- Last wheel of a toy gearbox: turns the cross shaft at one fifth of its pinion's speed and carries one end of that shaft in the case.
- Datum: shaft axis; Z 0 is the gearbox's middle plane.
- Pinion: acetal, 8 teeth, module 0.5, 20°, shift +0.5, at 12.15 mm, from Z 1 to 5.4. The wheel beside it reaches up to Z 1.0.
- Shaft: 3 mm steel hexagon, which this piece must grip. A bush on the same shaft is pushed against it at Z 1.6.
- Case: 5.8 mm bearing bore from Z 6.7 to 10.1; 0.2 mm of end float at its inner face. Free radius at least 10.85 mm up to Z 5.6.
- 115 rpm; 8.6 mN m rated, 69 stalled. Greased.
- 100,000 needed a year.

Five times 8 teeth gives 40, with a 10.5 mm tip radius that clears the case by at least 0.35 mm. The teeth run from Z 1.6 to 5.0, inside the pinion's length and 0.6 mm clear of the neighbouring wheel. PA6 suits the acetal pinion.

Wheel and bearing are one moulding. A hub ends at Z 6.5, 0.2 mm from the case's boss, and a 5.6 mm sleeve runs on through the bearing bore. The shaft needs no separate bush on this side.

The hexagonal bore carries the torque on its flats. Over its first 2.8 mm, a small rib on each flat is 0.2 mm tight across the pair and holds the gear in place along the shaft. The bore widens beyond that, which eases pressing and demoulding. The 1.8 mm web lies between sunk faces and keeps the section even.

The part in CadQuery (millimetres):

```python
"""Output gear. Its sleeve is the cross shaft's journal in the left half of the case, and its hub is the stop for the bush."""

import math
import cadquery as cq

DRAFT = 1                   # degrees, on whatever lies along the pull
SEAT_L = 2.8                # a press fit is straight for this length, and drafted beyond it
GRIP = 0.2
SEAT_PLAY = 0.1
CRUSH_W = 0.25
END_PLAY = 0.2              # between layers that slide on each other
LEAD_IN = 0.3
GATE_SINK = 0.5             # a gate on a face that runs past something lies this far below it
GEAR_WEB = 1.8
GEAR_RIM = 1.3
BACKLASH = 0.12             # modules, off each tooth
MODULE = 0.5
OUTPUT_TEETH = 40
OUTPUT_FROM = 1.6
OUTPUT_TO = 5
SLEEVE_D = 5.6
SLEEVE_END = 10.5
SHAFT_AF = 3
CASE_HALF = 9
CASE_WALL = 1.3


def polar(radius, angle):
    return radius * math.cos(math.radians(angle)), radius * math.sin(math.radians(angle))


def gear_outline(workplane, module, teeth):
    """Involute teeth of 20 degrees, the first on +X."""
    pressure, pitch_r = math.radians(20), module * teeth / 2
    base_r, root_r = pitch_r * math.cos(pressure), pitch_r - module * 1.25
    tip_r, foot_r = pitch_r + module, max(base_r, root_r + 0.1)
    middle_r = (foot_r + tip_r) / 2
    thickness = module * (math.pi / 2 - BACKLASH)

    def flank(radius):
        roll = math.acos(min(base_r / radius, 1))
        return math.degrees(thickness / (2 * pitch_r) + math.tan(pressure) - pressure - math.tan(roll) + roll)

    outline = workplane.moveTo(*polar(root_r, -flank(root_r)))
    for middle in (k * 360 / teeth for k in range(teeth)):
        rising = [polar(r, middle - flank(r)) for r in (foot_r, middle_r, tip_r)]
        falling = [polar(r, middle + flank(r)) for r in (tip_r, middle_r, foot_r, root_r)]
        outline = (
            outline.lineTo(*rising[0])
            .threePointArc(rising[1], rising[2])
            .lineTo(*falling[0])
            .threePointArc(falling[1], falling[2])
            .lineTo(*falling[3])
            .lineTo(*polar(root_r, middle + 360 / teeth - flank(root_r)))
        )
    return outline.close()


def turned(*points):
    """A solid of revolution about Z, from the (radius, level) points of its half section."""
    return cq.Workplane("XZ").polyline(points).close().revolve(360, (0, 0), (0, 1))


def across_corners(across_flats):
    return across_flats / math.cos(math.radians(30))


SLEEVE_SEAT = CASE_HALF - CASE_WALL - 1

web = OUTPUT_FROM + GATE_SINK
web_top = web + GEAR_WEB
hub_r = (SLEEVE_D + 1) / 2
hub_end = SLEEVE_SEAT - END_PLAY
rim_r = MODULE * (OUTPUT_TEETH / 2 - 1.25) - GEAR_RIM
slope = math.tan(math.radians(DRAFT))

gear = gear_outline(cq.Workplane("XY", origin=(0, 0, OUTPUT_FROM)), MODULE, OUTPUT_TEETH).extrude(OUTPUT_TO - OUTPUT_FROM)

# The ring between hub and rim, sunk on both sides
gear = gear.cut(cq.Workplane("XY", origin=(0, 0, OUTPUT_FROM)).circle(rim_r).circle(hub_r).extrude(GATE_SINK))
gear = gear.cut(turned(
    (0, web_top),
    (rim_r - (OUTPUT_TO - web_top) * slope, web_top),
    (rim_r, OUTPUT_TO),
    (0, OUTPUT_TO),
))

# Hub and sleeve, with a lead-in at the sleeve's end
lead_in_from = SLEEVE_END - LEAD_IN
lead_in_r = SLEEVE_D / 2 - (lead_in_from - hub_end) * slope
gear = gear.union(turned(
    (0, web_top),
    (hub_r, web_top),
    (hub_r - (hub_end - web_top) * slope, hub_end),
    (SLEEVE_D / 2, hub_end),
    (lead_in_r, lead_in_from),
    (lead_in_r - LEAD_IN, SLEEVE_END),
    (0, SLEEVE_END),
))

# A hexagonal bore that grips the cross shaft, with a crush rib on each flat
ribs = (
    cq.Workplane("XY", origin=(0, 0, OUTPUT_FROM))
    .polarArray(SHAFT_AF / 2, 90, 360, 6)
    .rect(GRIP, CRUSH_W)
    .extrude(SEAT_L)
)
seat = (
    cq.Workplane("XY", origin=(0, 0, OUTPUT_FROM))
    .polygon(6, across_corners(SHAFT_AF + SEAT_PLAY))
    .extrude(SEAT_L)
    .cut(ribs)
)
gear = gear.cut(seat)

# The bore widens beyond the ribs
bore_l = SLEEVE_END - OUTPUT_FROM - SEAT_L
bore_draft = DRAFT * 0.6
bore_end_af = SHAFT_AF + SEAT_PLAY + 2 * bore_l * math.tan(math.radians(bore_draft))
gear = gear.cut(
    cq.Workplane(cq.Plane((0, 0, SLEEVE_END), (1, 0, 0), (0, 0, -1)))
    .polygon(6, across_corners(bore_end_af))
    .extrude(bore_l, taper=bore_draft)
)

# The shaft comes in here
entry_r = SHAFT_AF / 2 + 1.5 * LEAD_IN
gear = gear.cut(turned(
    (0, OUTPUT_FROM),
    (entry_r, OUTPUT_FROM),
    (entry_r - 2 * LEAD_IN, OUTPUT_FROM + 2 * LEAD_IN),
    (0, OUTPUT_FROM + 2 * LEAD_IN),
))

result = gear
```
